We need 50,000 lower body halves a year for a bed actuator that is used indoors, wiped, sometimes dripped on and never opened. In mm, z=0 is the screw's axis, where the upper half closes on; x runs back to the rear pivot at 243.5, y toward the motor.

It holds:
- guide tube, Ø30, floating ±5; its Ø38.8 spring washers seat at x=32.2 and 97.8, with Ø33.6 stop rings just outside
- bearing, Ø30, x=146–160
- worm wheel, Ø39.5, x=178–190
- the wheel's brake drum, Ø28, x=166–178, with a Ø31 spring at x=169–173 and the spring's 9 mm wide anchor at x=169.5, y=18.5–29
- clevis flange, Ø30, 24 across flats, x=215–219
- motor, Ø58, y=33–120, axis x=184, z=22.8
- motor bracket, x=196–199.5; its Ø12 axle boss, on the screw's axis, reaches x=202.5
- switch board, x=109–158.5, y=28.2
- cable grommet, Ø13, x=151–155, y=110

Both halves together carry 3,500 N from bearing to clevis, and 4.6 N m. If a switch fails, the rear stop ring can press with 8.3 kN and the bearing pull forward with 4.8 kN. The whole body must fit 260×180×90.

Thrust sets the inside of this half. The bearing presses a 4 mm wall over a ring from 30 to 23 mm across, which is 3,500 N / 291 mm² = 12 MPa over both halves. Three 4 mm struts, and a rib beside them, carry the force on toward the clevis's pocket. The wheel cuts through the middle strut, but the outer two keep 3 to 7 mm of height beneath it. The floor there thins to 1.8 mm, so creep under load has to be tested.

I mould it in PA6-GF30, which forms every seat in one shot. All seats open toward the seam, so the tool needs no slide. Walls are 2.5 mm, with 5° of draft outside and 0.5° on the ribs.

The pocket is 24.35 mm wide and holds the clevis's flats against the torque. The tube's stop walls are 3 mm thick, each backed by two ribs; the 8.3 kN case is to be tested. A 1.5 mm lip locates the upper half, and eight screws enter through wells in the floor.

The part in CadQuery (millimetres):

```python
"""Lower housing."""

import cadquery as cq
from math import asin, cos, degrees, hypot, pi, radians, tan

DECK, ARM_FLOOR, ARM_STEP_Y = 22.5, 15, 46
LENGTH, HALF_WIDTH, ARM_X, ARM_Y = 223, 27, 147.5, 130
WALL, DRAFT, RIB_DRAFT, EDGE_R, ROOT_R = 2.5, 5, 0.5, 1.5, 0.8
NOSE_PLAN = [(0, -HALF_WIDTH), (LENGTH, -HALF_WIDTH), (LENGTH, 44), (190, 44), (160, 53), (135, 34), (0, HALF_WIDTH)]
TOWER_PLAN = [(163.5, -HALF_WIDTH, 0), (205.5, -HALF_WIDTH, 0), (LENGTH, 29, 60), (LENGTH, 70, 400), (217, ARM_Y, 0), (ARM_X, ARM_Y, 0), (ARM_X, 20, 110)]  # x, y, blend radius
COLLAR_D, COLLAR_L, COLLAR_R = 43, 9.5, 4.5
PAD_AT, PAD_D, PAD_H = (152.5, 109), 5, 2
STEP_Z = 5.5
STEP_DEPTH = 0.7
CABLE_Y, CABLE_D = 110, 5.6
LIP_W = 1.2
LIP_H = 1.5
BOSS_D = 7.5
CLEAR_D = 3.9
WELL_D = 7.2
BOSS_WALL = 1.6
WELL_FLOOR = 9
BOSSES = [(20, -19.5, 0), (20, 19.5, 0), (110, -19.5, 0), (110, 19.5, 0), (204, -19.5, 0),
          (209.5, 26, 37), (162, 118.5, 37), (206, 118.5, 37)]  # x, y and the height where the halves' bosses meet
STROKE, TRIP, FLOAT = 200, 2.5, 5  # the tube trips a switch after TRIP and meets its stop after FLOAT
FREE_TRAVEL = STROKE - 2 * TRIP
ROD_D = 22
FLANGE_X, FLANGE_D, FLANGE_L, FLANGE_AF = 215, 30, 4, 24
TUBE_X = -101
TUBE_D = 30
TUBE_WALL = 1.5
TUBE_PLAY = 0.4
GUIDE_L = 27
NUT_L = 13.5
NUT_TAIL_D = 22
WASHER_T = 2
ROD_END = TUBE_X + GUIDE_L + FREE_TRAVEL
NUT_X = ROD_END + WASHER_T
RIM_X = NUT_X + NUT_L - (TUBE_D - NUT_TAIL_D) / 2 + TUBE_WALL
SPRING_L = 29
ABUTMENT_T = 1.5
RING_X = 65
RING_T = 1.5
RING_D = 33.6
RING_PITCH = SPRING_L + 2 * ABUTMENT_T + RING_T
RINGS_X = [RING_X + k * RING_PITCH for k in (-1, 0, 1)]
BEARING_X = 146
BEARING_D = 30
BEARING_W = 14
SHOULDER_D = 23
MOTOR_X = 184
MODULE = 1.5
TEETH = 24
WORM_PITCH_D = 9
WHEEL_W = 12
HELIX = degrees(asin(MODULE / WORM_PITCH_D))
WORM_LEAD = pi * MODULE / cos(radians(HELIX))
WHEEL_R = TEETH * WORM_LEAD / (2 * pi)
CENTRES = WHEEL_R + WORM_PITCH_D / 2
DRUM_D = 28
BRAKE_WIRE = 1.5
BRAKE_PITCH = 2
MOTOR_Y = 33
CAN_D = 58
CAN_L = 59
BRUSH_D = 48
MOTOR_PCD = 29
BRIDGE_X = 12
BRIDGE_T = 3.5
AXLE_BOSS = (8.5, 18.5)
ANCHOR_W = 9
BOARD_Y = 28.8
BOARD_T = 1.2
BOARD_FROM = -27.5
BOARD_TO = 22
BOARD_H = 27
NOTCH_DEPTH = 2
CAM_X = RIM_X + 2.5  # the guide tube's rear end works the switches about here; the tube's seat ends here, and the switch board is placed from it
GROMMET_D, GROMMET_L, GROMMET_X = 13, 4, 150.7
RIB, FRONT_WALL_T, THRUST_T, RIB_Y = 1.6, 3, 4, (19, 23)
LOWER_STRUTS_Y = [(-16, -12), (-2, 2), (12, 16)]
GEAR_PLAY, TIP_PLAY, END_PLAY, FORK_PLAY, WHEEL_ROOM = 1.2, 0.9, 0.2, 0.3, WHEEL_W / 2 + 2
STOP_T, BRACE_Y, BRACE_L, BRACE_SHORT = 3, 9, 24, 13.5
SPRING_SEAT, RING_STOP = RING_PITCH - RING_T / 2 + END_PLAY, RING_PITCH + RING_T / 2 + FLOAT + 0.1
BEARING_END, BRIDGE = BEARING_X + BEARING_W, MOTOR_X + BRIDGE_X
FRONT_GUSSET, REAR_GUSSET = (BEARING_END, MOTOR_X - WHEEL_ROOM - 0.7), (MOTOR_X + AXLE_BOSS[1] + GEAR_PLAY, FLANGE_X)
CAGE_RIBS = [(SPRING_SEAT, RIB, -30, 40, 0), (RING_STOP, STOP_T, -30, 40, 0), *[(SPRING_SEAT + 1, BRACE_L, y - RIB / 2, y + RIB / 2, BRACE_SHORT) for y in (-BRACE_Y, BRACE_Y)]]
RIBS = [
    *[(*sorted((RING_X + way * x, RING_X + way * (x + length))), *rest) for x, length, *rest in CAGE_RIBS for way in (1, -1)],  # spring seats, tube guides and stops, braces
    (BOSSES[3][0] - RIB / 2, BOSSES[3][0] + RIB / 2, BOSSES[3][1], 40, 0),  # board's front seat
    (BEARING_X - FRONT_WALL_T, BEARING_X, -30, 50, 0), (BEARING_X + 5.5, BEARING_END - 5.5, -30, RIB_Y[1], 0),  # bearing box
    (BEARING_END, BEARING_END + THRUST_T, -30, RIB_Y[1], 0), (BEARING_X - 1, BEARING_END + 1, *RIB_Y, 0),
    (FLANGE_X - THRUST_T, LENGTH, -FLANGE_D / 2, FLANGE_D / 2, 0), (FLANGE_X - THRUST_T, FLANGE_X, -30, 0, 0),  # clevis box
    *[(ARM_X, GROMMET_X + GROMMET_L + RIB, y, y + RIB, 0) for y in (CABLE_Y - 3.8 - RIB, CABLE_Y + 3.8)],  # grommet's seat
]
CRADLES_Y, CAN_STOP = (MOTOR_Y + 17, MOTOR_Y + CAN_L - 9), MOTOR_Y + CAN_L + 0.4
LOWER_RIBS = [
    (BEARING_END, FLANGE_X, *RIB_Y, 8), (BEARING_END, MOTOR_X, *RIB_Y, ANCHOR_W / 2),  # thrust rib
    (MOTOR_X - WHEEL_ROOM + 0.5, BRIDGE - FORK_PLAY, *RIB_Y, 0), (BRIDGE + BRIDGE_T + FORK_PLAY, FLANGE_X, *RIB_Y, 0),  # the bracket's fork
    *[(x0, x1, *y, short) for y in LOWER_STRUTS_Y for x0, x1, short in ((*FRONT_GUSSET, 0), (*REAR_GUSSET, 0), (BEARING_END, FLANGE_X, 8))],  # thrust struts under the wheel
    *[(MOTOR_X - 19, LENGTH, y, y + RIB, 2) for y in CRADLES_Y], (MOTOR_X + 12, LENGTH, CAN_STOP, CAN_STOP + RIB, 0),  # motor cradles and rear stop
]


def outline(corners):
    """A closed outline through corners given as x, y, blend radius."""
    wire = cq.Wire.makePolygon([cq.Vector(x, y, 0) for x, y, r in corners], close=True)
    for x, y, r in corners:
        if r:
            corner = min(wire.Vertices(), key=lambda v: hypot(v.X - x, v.Y - y))
            wire = wire.fillet2D(r, [corner])
    return wire


def drafted(plan, z, angle):
    """The outline laid in the seam and narrowing by the angle toward z."""
    solid = cq.Workplane("XY").add(plan).toPending().extrude(abs(z), taper=angle)
    return solid if z > 0 else solid.mirror("XY")


def peg(x, y, d, tip, root, angle=RIB_DRAFT):
    """An upright cone, d across at its tip and wider toward its root."""
    height = abs(root - tip)
    return cq.Solid.makeCone(d / 2, d / 2 + height * tan(radians(angle)), height, cq.Vector(x, y, tip), cq.Vector(0, 0, root - tip))


def bore(d, x0, x1, y=0):
    """A cylinder that lies along x in the seam."""
    return cq.Workplane("YZ", origin=(x0, y, 0)).circle(d / 2).extrude(x1 - x0)


def plans(inset):
    """The nose and the motor tower in the seam's plane."""
    wires = [outline([(x, y, 0) for x, y in NOSE_PLAN]), outline(TOWER_PLAN)]
    if inset:
        wires = [wire.offset2D(-inset, "intersection")[0] for wire in wires]
    return wires


def hull(inset=0):
    """The solid form of the lower half, or the room so far inside it."""
    nose, tower = [
        drafted(plan, inset - depth, DRAFT).edges().filter(lambda e: abs(e.Center().z) > 1).fillet(EDGE_R)
        for plan, depth in zip(plans(inset), (DECK, ARM_FLOOR))
    ]
    return tower.union(nose)


def rib(x0, x1, y0, y1, short):
    """A drafted rib from the floor toward the seam."""
    grow = 2 * (DECK - short) * tan(radians(RIB_DRAFT))
    return (
        cq.Workplane("XY", origin=((x0 + x1) / 2, (y0 + y1) / 2, -DECK))
        .rect(x1 - x0 + grow, y1 - y0 + grow)
        .extrude(DECK - short, taper=RIB_DRAFT)
    )


def seam_band(outer, inner, height):
    """A strip that follows the wall between two insets: the lip."""
    def slab(inset):
        nose, tower = [cq.Workplane("XY").add(plan).toPending().extrude(height) for plan in plans(inset)]
        return nose.union(tower)

    return slab(outer).cut(slab(inner))


def collared():
    """The half's solid form, with its part of the round collar where the guide tube leaves."""
    section = outline([(WALL, 0, 0), (WALL, COLLAR_D / 2, 0), (1 - COLLAR_L, COLLAR_D / 2, COLLAR_R), (-COLLAR_L - 1, 0, 0)])

    def at_root(edge):
        middle = edge.positionAt(0.5)
        return 0.2 <= middle.x <= WALL and abs(hypot(middle.y, middle.z) - COLLAR_D / 2) < 0.05

    return (
        cq.Workplane("XY").add(section).toPending()
        .revolve(180, (0, 0, 0), (-1, 0, 0))
        .union(hull())
        .edges().filter(at_root).fillet(ROOT_R)
    )


def seats():
    """What the two halves close round: tube, bearing, wheel, rear clevis, board, motor and cable."""
    section = outline([(0, 0, 0), (-0.5, COLLAR_D / 2 - WALL, 0), (1 + WALL - COLLAR_L, COLLAR_D / 2 - WALL, COLLAR_R - WALL), (WALL - COLLAR_L - 1, 0, 0)])
    hollow = cq.Workplane("XY").add(section).toPending().revolve(360, (0, 0, 0), (1, 0, 0))  # keeps the collar's wall even
    flange = cq.Workplane("XY").center(FLANGE_X + FLANGE_L / 2 + 0.05, 0).rect(FLANGE_L + 0.35, FLANGE_AF + 0.35).val()
    board = (
        cq.Workplane("XY")
        .center(CAM_X + (BOARD_FROM + BOARD_TO) / 2, BOARD_Y - BOARD_T / 2)
        .rect(BOARD_TO - BOARD_FROM + 1, BOARD_T + 0.3)
        .val()
    )
    return [
        hollow,
        bore(TUBE_D + TUBE_PLAY, -2 * COLLAR_L, CAM_X),
        *[bore(RING_D + GEAR_PLAY, x - FLOAT - 0.75, x + FLOAT + 0.75) for x in RINGS_X[::2]],
        bore(SHOULDER_D, BEARING_X - FRONT_WALL_T - 1, BEARING_END + THRUST_T + 1),
        bore(BEARING_D, BEARING_X - END_PLAY, BEARING_END),
        bore(DRUM_D + 2 * GEAR_PLAY, BEARING_END + THRUST_T + END_PLAY, MOTOR_X),
        bore(DRUM_D + 2 * (BRAKE_WIRE + GEAR_PLAY), MOTOR_X - MOTOR_PCD / 2 - BRAKE_PITCH, MOTOR_X),
        bore(2 * (WHEEL_R + MODULE + TIP_PLAY), MOTOR_X - WHEEL_ROOM, MOTOR_X + WHEEL_ROOM),
        bore(ROD_D + 0.2, FLANGE_X + 1, LENGTH + 1),
        bore(CABLE_D + 0.2, ARM_X - 1, GROMMET_X + GROMMET_L + RIB + 1, CABLE_Y),
        bore(GROMMET_D - 1, GROMMET_X, GROMMET_X + GROMMET_L, CABLE_Y),
        *[cq.Solid.makeCylinder(d / 2, length, cq.Vector(MOTOR_X, MOTOR_Y, CENTRES), cq.Vector(0, 1, 0)) for d, length in ((CAN_D, CAN_L), (BRUSH_D + 1, CAN_L + 5))],
        *[drafted(flange, side * (DECK - WALL), RIB_DRAFT) for side in (1, -1)],
        *[drafted(board, side * (BOARD_H / 2 - NOTCH_DEPTH + play), RIB_DRAFT) for side, play in ((1, 0.3), (-1, 0))],
    ]


def arm_face(z):
    return ARM_X + z * tan(radians(DRAFT))


def screw_wells():
    """The housing screws go in from below"""
    return [hole for x, y, z in BOSSES for hole in (peg(x, y, WELL_D, z - WELL_FLOOR, -DECK - 1), peg(x, y, CLEAR_D, z, z - WELL_FLOOR))]


ribs = [rib(*r).val() for r in RIBS + LOWER_RIBS]
room = cq.Workplane(obj=hull(WALL).val().cut(*ribs).clean())

# the arm's face steps back under the cable
step = (
    cq.Workplane("XZ", origin=(0, CABLE_Y, 0))
    .polyline([(ARM_X, -STEP_Z), (ARM_X, -ARM_FLOOR), *[(arm_face(z) + STEP_DEPTH, -z) for z in (ARM_FLOOR, STEP_Z)]])
    .close()
    .extrude(CABLE_Y - ARM_STEP_Y)
)

part = (
    collared()
    .union(peg(*PAD_AT, PAD_D, -ARM_FLOOR - PAD_H, 1 - ARM_FLOOR, DRAFT))
    .cut(room)
    .union(seam_band(WALL - LIP_W, WALL, LIP_H))
    .cut(step)
)
for x, y, z in BOSSES:
    floor = 1 - (ARM_FLOOR if y > ARM_STEP_Y else DECK)
    part = part.union(peg(x, y, BOSS_D, z, z - WELL_FLOOR))
    part = part.union(peg(x, y, WELL_D + 2 * BOSS_WALL, z - WELL_FLOOR + WALL, floor))
for tool in screw_wells() + seats():
    part = part.cut(tool)

result = part
```
